Back wall of a 200 mm square spice box, the one that carries the lid. Datum: outer face, bottom edge, middle of the length.

The rim is at 32 mm. Side walls have 45° mitres from the outer corners. The floor is 4 mm thick, underside at 3 mm, edge 5.5 mm in. Cups need 179.2 mm clear inside.

Two brass butt hinges, 25 mm long, are centred at ±57 mm, pin axis 3.3 mm in and 32.1 mm up. Knuckles are 3 mm in diameter. Each 0.8 mm leaf reaches 8 mm from the axis, its far face 1.5 mm off it, with two holes 16 mm apart, 5 mm out, for 2 × 8 mm screws with 4 mm heads.

The lid's rear edge has a 3.5 mm, 45° bevel and must stop against this wall at 95°. Leaning on the lid then pulls each hinge with 109 N, outward and 42.5° above horizontal. Steam, damp wiping; 3,000 a year.

The 109 N on each hinge settles most of this wall. It is 10 mm rosewood, mitred, with a through groove for the floor.

A matching 3.5 mm bevel runs along the rear top edge. Its lower edge is 3.6 mm below the pin and 3.3 mm behind it, 47.5° down, so the two bevels meet at 95°.

A leaf laid on the rim would reach 11.3 mm in and stick out inside. Each leaf therefore goes down into a saw kerf, 1 mm wide and 8.6 mm deep from the pin, filled with epoxy. The kerf slants 15° into the wall, which brings the leaf from 47.5° to 32.5° of the pull. Screws from the back face pass through the leaf's holes, with their heads sunk.

Notches 25.8 mm long take the knuckles. The 25 mm saw runs out about 8 mm past each notch, and glue fills that. Bevel, notches, kerfs and screw holes are cut in one tilted set-up from the hinge axis.

The model, in CadQuery:

```python
"""Base back."""

from math import cos, radians, sin, tan
import cadquery as cq

SIZE = 200
WALL = 10
BASE_H = 32
LIP = 3  # wood outside the groove
GROOVE_DEPTH = 5
FLOOR_T = 4
FLOOR_GROOVE = FLOOR_T + 0.4
SCREW_L = 8
SCREW_HEAD = 4
PILOT_D = 1.4
LID_STOP = 95
BEVEL = 3.5
RIM_GAP = 0.2  # at the hinges, so that they never bind; it tapers to nothing at the front
HINGE_IN = (BEVEL + RIM_GAP / 2) / tan(radians(LID_STOP / 2))  # the pin, from the back face
HINGE_Y = 57
HINGE_L = 25
KNUCKLE_D = 3
LEAF_W = 8
LEAF_T = 0.8
HINGE_HOLE_PITCH = 16
HINGE_HOLE_OUT = 5  # from the pin
KERF_SLANT = 15  # into the wall, toward the line of the stop's pull
KERF_W = 1
KERF_DEPTH = LEAF_W + 0.6
KERF_FLOOR = (KNUCKLE_D + KERF_W - LEAF_T) / 2  # its inner flank, from the pin
KERF_SAW_D = 25
KERF_RUN = 18  # the saw's travel; its run-out beside the knuckle is filled with the glue
NOTCH_L = HINGE_L + 0.8
NOTCH_W = KNUCKLE_D / 2 + 0.4
NOTCH_R = 1.2
HINGE_SCREW_Z = HINGE_IN / cos(radians(KERF_SLANT)) + (HINGE_HOLE_OUT - SCREW_HEAD / 2) * tan(radians(KERF_SLANT))
HINGE_PILOTS = [y + s * HINGE_HOLE_PITCH / 2 for y in (-HINGE_Y, HINGE_Y) for s in (-1, 1)]


def mitred_strip(length, thickness, height):
    """Along X, outer face on y = 0, rim on top."""
    outer, inner = length / 2, length / 2 - thickness
    return (
        cq.Workplane("XY")
        .polyline([(-outer, 0), (outer, 0), (inner, thickness), (-inner, thickness)])
        .close()
        .extrude(height)
    )


def leaf_plane(height):
    """In a back side: through the hinges' pin, along the kerfs (-y), facing outward."""
    slant = radians(KERF_SLANT)
    return cq.Plane(
        origin=(0, HINGE_IN, height + RIM_GAP / 2),
        xDir=(1, 0, 0),
        normal=(0, -cos(slant), -sin(slant)),
    )


height = BASE_H
groove = FLOOR_GROOVE

leaf = leaf_plane(height)

floor_groove = (
    cq.Workplane("XY", origin=(0, WALL, LIP))
    .rect(SIZE, 2 * GROOVE_DEPTH)
    .extrude(groove)
)

kerfs = (
    cq.Workplane(leaf)
    .workplane(offset=-KERF_FLOOR)
    .pushPoints([(x, KERF_SAW_D / 2 - KERF_DEPTH) for x in (-HINGE_Y, HINGE_Y)])
    .slot2D(KERF_RUN + KERF_SAW_D, KERF_SAW_D)
    .extrude(KERF_W)
)

notch_profile = (
    cq.Sketch()
    .push([(-HINGE_Y, 0), (HINGE_Y, 0)])
    .rect(NOTCH_L, 2 * NOTCH_W)
    .reset()
    .vertices()
    .fillet(NOTCH_R)
)
notches = (
    cq.Workplane(leaf)
    .workplane(offset=-KERF_FLOOR)
    .placeSketch(notch_profile)
    .extrude(WALL)
)

# pilot, countersink and the head's way in
screw = (
    cq.Workplane("XZ")
    .polyline([
        (0, -SCREW_L),
        (PILOT_D / 2, -SCREW_L),
        (PILOT_D / 2, (PILOT_D - SCREW_HEAD) / 2),
        (SCREW_HEAD / 2, 0),
        (SCREW_HEAD / 2, SCREW_L),
        (0, SCREW_L),
    ])
    .close()
    .revolve()
    .val()
)
screws = (
    cq.Workplane(leaf)
    .workplane(offset=HINGE_SCREW_Z)
    .pushPoints([(x, -HINGE_HOLE_OUT) for x in HINGE_PILOTS])
    .eachpoint(lambda loc: screw.moved(loc), useLocalCoordinates=True)
)

result = (
    mitred_strip(SIZE, WALL, height)
    .cut(floor_groove)
    .faces(">Z")
    .edges("<Y")
    .chamfer(BEVEL)
    .cut(kerfs)
    .cut(notches)
    .cut(screws, clean=False)
)
```
